- Carries the top or bottom edge of a vacuum oven's floating window pane and passes the door springs' push to it. The same part should serve both edges.
- Datum: the pane's front face and its edge, at mid-width. The glass is 276 mm wide, 12 mm thick and weighs 2.45 kg.
- A silicone pad, 264 mm long and 2 mm thick, covers the front face to 8 mm in from the edge.
- Two 8 mm rods pass at x = ±154, 9 mm inside the line of the edge. On each, an 11 mm spring pushes toward the glass with 18.6 N. The part slides along them by 3 mm, dry, and must let the pane tilt a little.
- A clip that holds the glass from behind needs M4 threads at x = 0 and ±110, 12 mm outside the edge.
- The door's panel lies 35 mm in front of the glass.
- 800 a year.

The springs push outside the glass, while the pad bears between them, so this strip bends like a bow. Flat 1.5 mm sheet, 40 mm wide, has only 40 x 1.5³ / 12 = 11 mm⁴. Folding its outer edge 9 mm forward, into the free space ahead of the pane, brings that to about 250, and the push spreads along the pad.

The strip is 332 mm long, to reach 12 mm past each rod's axis. It runs 18 mm inward of the glass's edge, round the rod holes, and 22 mm outward, for the clip.

The rod holes are 8.6 mm. Their 0.3 mm of play all round lets the pane tilt onto its seal. Three 5.4 mm holes take M4 clinch nuts, as the sheet is too thin for threads. They must be the hardened kind for stainless sheet, since ordinary ones are too soft to bite into it. The holes are symmetrical about the middle, so the part turns round for the other edge.

Laser-cut and folded stainless 304 stays bare, with no coat for the rods to scrape.

CAD program (OpenSCAD, mm):

```openscad
// Carrier. The upper one, about the front top edge of the glass.

$fn = 96;

SIDES = [-1, 1];
CLINCH_HOLE = 5.4;  // M4
GLASS_H = 296;
PAD_T = 2;
CARRIER_T = 1.5;
CARRIER_L = 332;
CARRIER_FRONT = 18;
CARRIER_TOP = 22;
CARRIER_LIP = 9;
CLIP_SCREWS = [for (x = [-110, 0, 110]) [x, 12]];
ROD_X = 154;
ROD_Z = 139;
ROD_D = 8;

t = CARRIER_T;
eps = 0.01;

function arc(centre, r, from, to, steps = $fn / 4) =
    [for (i = [0 : steps])
        let (a = from + (to - from) * i / steps)
        centre + r * [cos(a), sin(a)]];

// Section of the folded sheet, in y and z, with inside radius t.
module bent() {
    centre = [-PAD_T - 2 * t, CARRIER_TOP - 2 * t];
    polygon(concat(
        [[-PAD_T, -CARRIER_FRONT]],
        arc(centre, 2 * t, 0, 90),
        [[-PAD_T - CARRIER_LIP, CARRIER_TOP],
         [-PAD_T - CARRIER_LIP, CARRIER_TOP - t]],
        arc(centre, t, 90, 0),
        [[-PAD_T - t, -CARRIER_FRONT]]
    ));
}

// Round holes of one size through the upright sheet, at points in x and z.
module holes(points, d) {
    for (p = points)
        translate([p[0], -PAD_T + eps, p[1]])
            rotate([90, 0, 0])
                cylinder(d = d, h = t + 2 * eps);
}

difference() {
    rotate([90, 0, 90])
        linear_extrude(CARRIER_L, center = true)
            bent();
    holes([for (s = SIDES) [s * ROD_X, ROD_Z - GLASS_H / 2]], ROD_D + 0.6);
    holes(CLIP_SCREWS, CLINCH_HOLE);
}
```
